Middle piece of a three-piece waterproof servo case: motor below, gears above. 30,000 a year. Datum: centre of the closed case's base, X lengthwise, Z up, mm. All axes at Y 0.
- Cover joint Z 6.3: outline 40.6x20.2; cover's spigot 37.8x17.4x1.2.
- Top joint Z 27.6: top case's socket 37.9x17.5, its posts from Z 28.8; gear-pin seats from Z 36.1.
- Two gaskets, 0.5x1.25.
- Screws: four Ø1.7 at ±17.3, ±7.1.
- Motor Ø15.5: X 9.45, face Z 22.8, nose Ø4.5x1.5, pinion to Z 27.4.
- Potentiometer: 11 square, shaft Ø3, X −10, face Z 24.6.
- Output bearing: bore 5, X −10, Z 27.4–30.4, 200 N radial.
- First gear: Ø15, X 0.75, Z 26.05–27.05; its pin Ø2 from Z 23.7, bush Ø3.6x1.7, top Z 26.
- Second pin: Ø2, X 9.75, Z 28.7–37.7, inside a turning bell, bore 7.6, Z 27.45–31.45.
- Board: 15x0.8, underside Z 3.6, peg holes Ø1 at −0.3, ±6.
- Grommet opening: 7x5.4, −X end, from Z 6.3.

One moulding has to hold every axis, so I use PA6-GF30, injection moulded with 0.5° draft and a 1.35 mm outer wall. A 1.4 mm deck separates gears from motor.

The bearing sits on a post of Ø4.98, bored 3.3 for the potentiometer shaft. At 200 N it bends with 31 MPa.

The second pin is 0.3 mm from the motor's axis, so it can't stand in the deck. A bridge over the motor pinion carries it, with a Ø4.2 boss that fits inside the bell and a seat 2.7 deep.

The upper spigot runs unbroken round the screws and backs the gasket, which stands in a groove 0.6 deep. Two tongues rise 3.4 above the seam. The pins enter their upper seats by only 1.6, so the tongues align the top case first.

Below, a curved wall and a rib on the +X end wall hold the can, a square pocket leaves the potentiometer 0.15 each way to centre itself, and four fingers with two square pegs seat the board. The grommet's notch opens at the seam, so the core forms it.

The part in FreeCAD (millimetres):

```python
"""Middle case."""

import FreeCAD as App
import Part
from FreeCAD import Vector
from math import radians, sqrt, tan


class Teeth:
    def __init__(self, module, count, shift, angle, topping=0):  # topping: turned off the tips
        self.module, self.count, self.shift, self.angle, self.topping = module, count, shift, angle, topping


class Bearing:
    def __init__(self, bore, outside, width, race):
        self.bore, self.outside, self.width, self.race = bore, outside, width, race


CASE_L, CASE_W, CASE_R = 40.6, 20.2, 1.2  # at the lower seam
DRAFT = 0.5
LOWER_SEAM, UPPER_SEAM, SEAM_BREAK = 6.3, 27.6, 0.15
WALL, FLOOR, INSIDE_R = 1.2, 1.4, 0.4
SPIGOT_L, SPIGOT_W, SPIGOT_R, SPIGOT_H, SPIGOT_WALL, SPIGOT_PLAY = 37.8, 17.4, 1.5, 1.2, 0.95, 0.05
GUIDE_X, GUIDE_L, GUIDE_H, GUIDE_LEAD_IN = 13.3, 3, 3.4, 0.5  # tongues that clock the top case before the gear pins enter it
GLAND_W = 0.75
GLAND_H = 1.0
GROOVE = 0.6
LEAD_IN, CLEAR = 0.3, 0.2  # CLEAR lies between pieces that must not touch
SCREW_X = 17.3
SCREW_Y = 7.1
SCREW_CLEAR = 1.9
POST_R = 2.1
MOTOR_PINION, FIRST_WHEEL = Teeth(0.3, 9, 0.45, 20, 0.02), Teeth(0.3, 49, -0.45, 20)  # in the finest module that is hobbed
FIRST_PINION, SECOND_WHEEL = Teeth(0.3, 11, 0.4, 20, 0.02), Teeth(0.3, 49, -0.4, 20)
THIRD_PINION, OUTPUT_WHEEL = Teeth(0.5, 11, 0.1, 25), Teeth(0.5, 32, -0.1, 25)
END_PLAY = 0.1
OUTPUT_X = -10
CENTRE_X = OUTPUT_X + OUTPUT_WHEEL.module * (OUTPUT_WHEEL.count + THIRD_PINION.count) / 2
SECOND_X = CENTRE_X + SECOND_WHEEL.module * (SECOND_WHEEL.count + FIRST_PINION.count) / 2
MOTOR_X = CENTRE_X + FIRST_WHEEL.module * (FIRST_WHEEL.count + MOTOR_PINION.count) / 2
DECK, GEAR_ROOM = 26, 0.25
PIN_D, CENTRE_PIN_L, SECOND_PIN_L, PIN_TOP = 2, 14, 9, 37.7  # the centre pin bends with 520 MPa at stall
PIN_GRIP = 0.02
BUSH_D = 3.6
BUSH_L = 1.7
BUSH_BOSS_D = 5.6
BUSH_GRIP = 0.03
EDGE = 0.1
FIRST_ASIDE = 0.5  # the first gear goes down so far toward the output, and slides under the second pin's seat
BRIDGE_D, BRIDGE_Z, BRIDGE_BOSS_D, BRIDGE_TOP, BRIDGE_RIB_H = 6.8, 27.8, 4.2, 31.4, 1.1
OUTPUT_Z = 27.4
LOWER_BEARING = Bearing(5, 11, 3, 0.8)
POST_FOOT_D, POST_BORE, DECK_RIB_PITCH, DECK_RIB_H = 6.2, 3.3, 3.6, 1.1
POST_SLIP = 0.02
MOTOR_D = 15.5
MOTOR_FACE = 22.8
MOTOR_NOSE_D = 4.5
MOTOR_PLAY = 0.05
CRADLE_Z = 14
CRADLE_TO = 6
RIB = 1.0
POT_SIDE = 11
POT_POCKET_H = 3
POT_FLOAT = 0.15
BOARD_Z = 3.6
BOARD_T = 0.8
FINGER_XS = (-10.5, -0.3)
FINGER_YS = (5.9, 5.1)
FINGER_T = 1.6
PEG_D = 1.1
PEG_L = 1.3
PEG_Y = 6
EXIT_W = 7
EXIT_H = 5.4
EXIT_R = 1
SLOPE = tan(radians(DRAFT))
ROOM_L, ROOM_W, ROOM_R = SPIGOT_L + 2 * SPIGOT_PLAY, SPIGOT_W + 2 * SPIGOT_PLAY, SPIGOT_R + SPIGOT_PLAY
DECK_UNDER = DECK - FLOOR
PEGS = [(FINGER_XS[-1], side * PEG_Y) for side in (1, -1)]
CORNERS = [(x, y) for x in (-SCREW_X, SCREW_X) for y in (-SCREW_Y, SCREW_Y)]
UP = Vector(0, 0, 1)


def tip_radius(teeth):
    return teeth.module * (teeth.count / 2 + 1 + teeth.shift) - teeth.topping


def edges_at(shape, z):
    """The edges that lie level at the height z."""
    return [e for e in shape.Edges if abs(e.CenterOfMass.z - z) < 1e-3]


def section(points):
    """A closed polygon, to revolve or to extrude."""
    return Part.Face(Part.makePolygon(points + points[:1]))


def turned(points, x, y=0):
    """A profile of radii and heights, revolved about the upright axis at x, y."""
    return section([Vector(x + r, y, z) for r, z in points]).revolve(Vector(x, y, 0), UP, 360)


def outline(length, width, radius, z, x=0, y=0):
    """A level rectangle, with round corners if there is a radius."""
    a, b = length / 2 - radius, width / 2 - radius
    middles = [Vector(x + i * a, y + j * b, z) for i, j in ((1, 1), (-1, 1), (-1, -1), (1, -1))]
    if not radius:
        return Part.makePolygon(middles + middles[:1])
    arcs = [Part.makeCircle(radius, middle, UP, 90 * i, 90 * i + 90) for i, middle in enumerate(middles)]
    edges = []
    for arc, following in zip(arcs, arcs[1:] + arcs[:1]):
        edges += [arc, Part.makeLine(arc.Vertexes[-1].Point, following.Vertexes[0].Point)]
    return Part.Wire(edges)


def drafted(length, width, radius, start, end, at=((0, 0),)):
    """Blocks of that size at the height start, narrowing by the draft toward the height end."""
    inset = SLOPE * abs(end - start)
    end_radius = radius - inset if radius else 0
    blocks = []
    for x, y in at:
        first = outline(length, width, radius, start, x, y)
        last = outline(length - 2 * inset, width - 2 * inset, end_radius, end, x, y)
        blocks.append(Part.makeLoft([first, last], True, True))
    return Part.makeCompound(blocks)


def peg(diameter, start, end, at, seam=0):
    """Round drafted blocks. The angle seam turns the seam of the cone to where it gets cut away."""
    radius, height = diameter / 2, abs(end - start)
    low, high = radius, radius - SLOPE * height
    if end < start:
        low, high = high, low
    cones = []
    for x, y in at:
        foot = Vector(x, y, min(start, end))
        cones.append(Part.makeCone(low, high, height, foot, UP).rotated(foot, UP, seam))
    return Part.makeCompound(cones)


def corner_posts(start, end, radius=POST_R, reach=5):
    """The four screw posts, filled out into the corners."""
    middles = [(x + reach * x / SCREW_X, y + reach * y / SCREW_Y) for x, y in CORNERS]
    return drafted(2 * (radius + reach), 2 * (radius + reach), radius, start, end, middles)


def seat(diameter, mouth, bottom, x, lead_in=LEAD_IN):
    """A straight bore from the height mouth to the height bottom, with its lead-in."""
    way, r = (1 if bottom > mouth else -1), diameter / 2
    return turned([(0, mouth), (r + lead_in, mouth), (r, mouth + way * lead_in), (r, bottom), (0, bottom)], x)


def gland(seam):
    """The room of a gasket round a spigot: a groove below the seam and a rebate above it."""
    z, height = seam - GROOVE, Vector(0, 0, GLAND_H)
    outside = Part.Face(outline(SPIGOT_L + 2 * GLAND_W, SPIGOT_W + 2 * GLAND_W, SPIGOT_R + GLAND_W, z)).extrude(height)
    return outside.cut(Part.Face(outline(SPIGOT_L, SPIGOT_W, SPIGOT_R, z)).extrude(height))


def spigot(seam):
    """The locating lip. It runs unbroken round the screws, and is the gasket's inner wall."""
    lip = Part.Face(outline(SPIGOT_L, SPIGOT_W, SPIGOT_R, seam)).extrude(Vector(0, 0, SPIGOT_H))
    return lip.makeChamfer(LEAD_IN, edges_at(lip, seam + SPIGOT_H))


def guide_tongues():
    """The upper spigot carried on upward at both sides of the second gear."""
    outer, inner, top = SPIGOT_W / 2, SPIGOT_W / 2 - SPIGOT_WALL, UPPER_SEAM + GUIDE_H
    foot, lean = UPPER_SEAM + SPIGOT_H - LEAD_IN, SLOPE * (GUIDE_H - SPIGOT_H)
    profile = [(inner, foot), (outer, foot), (outer - lean, top - 2 * GUIDE_LEAD_IN), (outer - GUIDE_LEAD_IN, top), (inner + lean, top)]
    tongue = section([Vector(GUIDE_X - GUIDE_L / 2, y, z) for y, z in profile]).extrude(Vector(GUIDE_L, 0, 0))
    return [tongue, tongue.mirror(Vector(0, 0, 0), Vector(0, 1, 0))]


def wheel_room(radius, x):
    """The round room of the first wheel over the deck."""
    foot = Vector(x, 0, DECK)
    return Part.makeCylinder(radius, BRIDGE_TOP - DECK, foot).rotated(foot, UP, 90)


def gear_well():
    """The sunk gear deck, with the ribbed bearing post and the bridge over the motor pinion standing on it."""
    top, wheel = UPPER_SEAM + SPIGOT_H, tip_radius(FIRST_WHEEL)
    well = drafted(SPIGOT_L - 2 * SPIGOT_WALL, SPIGOT_W - 2 * SPIGOT_WALL, SPIGOT_R, top, DECK)
    well = well.makeFillet(LEAD_IN, edges_at(well, DECK))
    well = well.cut(corner_posts(DECK, top, radius=POST_R))

    rib_l, rib_w = 2 * (SECOND_X - CENTRE_X - 3 * RIB), SPIGOT_W - SPIGOT_WALL
    rib = Part.makeCylinder(wheel + 2 * GEAR_ROOM + RIB, BRIDGE_RIB_H, Vector(CENTRE_X, 0, DECK))
    rib = rib.common(Part.makeBox(rib_l, rib_w, BRIDGE_RIB_H, Vector(SECOND_X - rib_l / 2, -rib_w / 2, DECK)))
    bridge = peg(BRIDGE_D, DECK, BRIDGE_Z + WALL, [(SECOND_X, 0)], seam=180).fuse(rib)
    bridge = bridge.cut(wheel_room(wheel + 2 * GEAR_ROOM, CENTRE_X))
    bridge = bridge.fuse(peg(BRIDGE_BOSS_D, BRIDGE_Z, BRIDGE_TOP, [(SECOND_X, 0)], seam=180))

    journal, post_top = (LOWER_BEARING.bore - POST_SLIP) / 2, OUTPUT_Z + LOWER_BEARING.width
    post = [(0, DECK), (POST_FOOT_D / 2, DECK), (POST_FOOT_D / 2, OUTPUT_Z), (journal, OUTPUT_Z),
            (journal, post_top - LEAD_IN), (journal - LEAD_IN, post_top), (0, post_top)]
    ribs = drafted(RIB, SPIGOT_W - SPIGOT_WALL, 0, DECK, DECK + DECK_RIB_H, [(OUTPUT_X + side * DECK_RIB_PITCH / 2, 0) for side in (1, -1)])
    standing = bridge.fuse([turned(post, OUTPUT_X), ribs]).removeSplitter()
    standing = standing.cut(wheel_room(wheel + CLEAR, CENTRE_X - FIRST_ASIDE))
    return well, standing


def motor_room():
    """The inside of the middle case under the deck: screw posts, motor cradle and potentiometer pocket stand into it."""
    post_foot, can = LOWER_SEAM + SPIGOT_H, MOTOR_D + 2 * MOTOR_PLAY
    cradle = peg(can + 2 * WALL, DECK_UNDER, CRADLE_Z, [(MOTOR_X, 0)])
    cradle = cradle.fuse(drafted(2 * WALL, CASE_W, 0, DECK_UNDER, CRADLE_Z, [(CRADLE_TO - WALL / 2, 0)]))
    beyond = [(CRADLE_TO, DECK_UNDER), (CRADLE_TO - SLOPE * (DECK_UNDER - CRADLE_Z), CRADLE_Z), (CASE_L, CRADLE_Z), (CASE_L, DECK_UNDER)]
    cradle = cradle.cut(section([Vector(x, -CASE_W, z) for x, z in beyond]).extrude(Vector(0, 2 * CASE_W, 0)))
    cradle = cradle.fuse([
        corner_posts(DECK_UNDER, post_foot, radius=POST_R + LEAD_IN),
        drafted(3 * WALL, WALL, 0, DECK_UNDER, CRADLE_Z, [(ROOM_L / 2 - WALL / 2, 0)]),
    ])
    cradle = cradle.cut(peg(can + 2 * SLOPE * (MOTOR_FACE - LOWER_SEAM), LOWER_SEAM, DECK_UNDER, [(MOTOR_X, 0)], seam=90))

    pocket, pocket_foot = POT_SIDE + 2 * POT_FLOAT, DECK_UNDER - POT_POCKET_H
    room = drafted(ROOM_L, ROOM_W, ROOM_R, LOWER_SEAM, DECK_UNDER)
    room = room.makeFillet(INSIDE_R, edges_at(room, DECK_UNDER))
    room = room.cut(cradle)
    room = room.cut(peg(MOTOR_NOSE_D + 2 * WALL, DECK_UNDER, MOTOR_FACE, [(MOTOR_X, 0)]))
    room = room.cut(peg(BUSH_BOSS_D, DECK_UNDER, MOTOR_FACE, [(CENTRE_X, 0)], seam=75))
    room = room.cut(drafted(pocket + 2 * RIB, pocket + 2 * RIB, RIB, DECK_UNDER, pocket_foot, [(OUTPUT_X, 0)]))
    room = room.fuse(Part.makeBox(pocket, pocket, POT_POCKET_H, Vector(OUTPUT_X - pocket / 2, -pocket / 2, pocket_foot)))
    return room.removeSplitter()


def lead_exit():
    """The notch in the end wall for the grommet, square to the lead."""
    notch = Part.makeBox(4 * WALL, EXIT_W, EXIT_H, Vector(-CASE_L / 2 - 2 * WALL, -EXIT_W / 2, LOWER_SEAM))
    corners = [e for e in edges_at(notch, LOWER_SEAM + EXIT_H) if e.BoundBox.XLength > WALL]
    return notch.makeFillet(EXIT_R, corners)


well, standing = gear_well()
case = drafted(CASE_L, CASE_W, CASE_R + SLOPE * (UPPER_SEAM - LOWER_SEAM), LOWER_SEAM, UPPER_SEAM)
case = case.makeChamfer(SEAM_BREAK, edges_at(case, LOWER_SEAM))
case = case.cut(lead_exit())

# Joints and gear deck
case = case.fuse(spigot(UPPER_SEAM)).removeSplitter()
case = case.cut([gland(LOWER_SEAM), gland(UPPER_SEAM)])
case = case.cut(well)
case = case.fuse([standing] + guide_tongues()).removeSplitter()
case = case.cut(motor_room())

# Ribs whose fingers and pegs seat the board
rib_foot, board_top = LOWER_SEAM + SPIGOT_H + CLEAR, BOARD_Z + BOARD_T
narrowed, in_wall = SLOPE * (DECK_UNDER - rib_foot), ROOM_W / 2 + RIB / 2
outer = SPIGOT_W / 2 - SPIGOT_WALL - CLEAR
for x, y in zip(FINGER_XS, FINGER_YS):
    case = case.fuse(drafted(FINGER_T, in_wall - y, 0, DECK_UNDER, rib_foot, [(x, side * (in_wall + y) / 2) for side in (1, -1)]))
    case = case.fuse(drafted(FINGER_T - 2 * narrowed, outer - y - narrowed, 0, rib_foot, board_top, [(x, side * (outer + y + narrowed) / 2) for side in (1, -1)]))
peg_side = PEG_D * sqrt(0.5)
for x, y in PEGS:
    board_peg = Part.makeBox(peg_side, peg_side, PEG_L, Vector(x - peg_side / 2, y - peg_side / 2, board_top - PEG_L))
    case = case.fuse(board_peg.makeChamfer(CLEAR, edges_at(board_peg, board_top - PEG_L)))
case = case.removeSplitter()

# Bores
case = case.cut(seat(MOTOR_NOSE_D + MOTOR_PLAY, MOTOR_FACE, BRIDGE_Z, MOTOR_X))
case = case.cut(seat(PIN_D - PIN_GRIP, BRIDGE_TOP, PIN_TOP - SECOND_PIN_L, SECOND_X))
case = case.cut(seat(BUSH_D - BUSH_GRIP, DECK, DECK - BUSH_L, CENTRE_X))
case = case.cut(seat(PIN_D + EDGE, DECK - BUSH_L, PIN_TOP - CENTRE_PIN_L - END_PLAY, CENTRE_X, EDGE))
case = case.cut(seat(POST_BORE, DECK_UNDER, OUTPUT_Z + LOWER_BEARING.width, OUTPUT_X))
case = case.cut(peg(SCREW_CLEAR + 2 * SLOPE * (UPPER_SEAM - LOWER_SEAM), LOWER_SEAM + SPIGOT_H, UPPER_SEAM + SPIGOT_H, CORNERS))

result = case.removeSplitter()
Part.show(result)
```
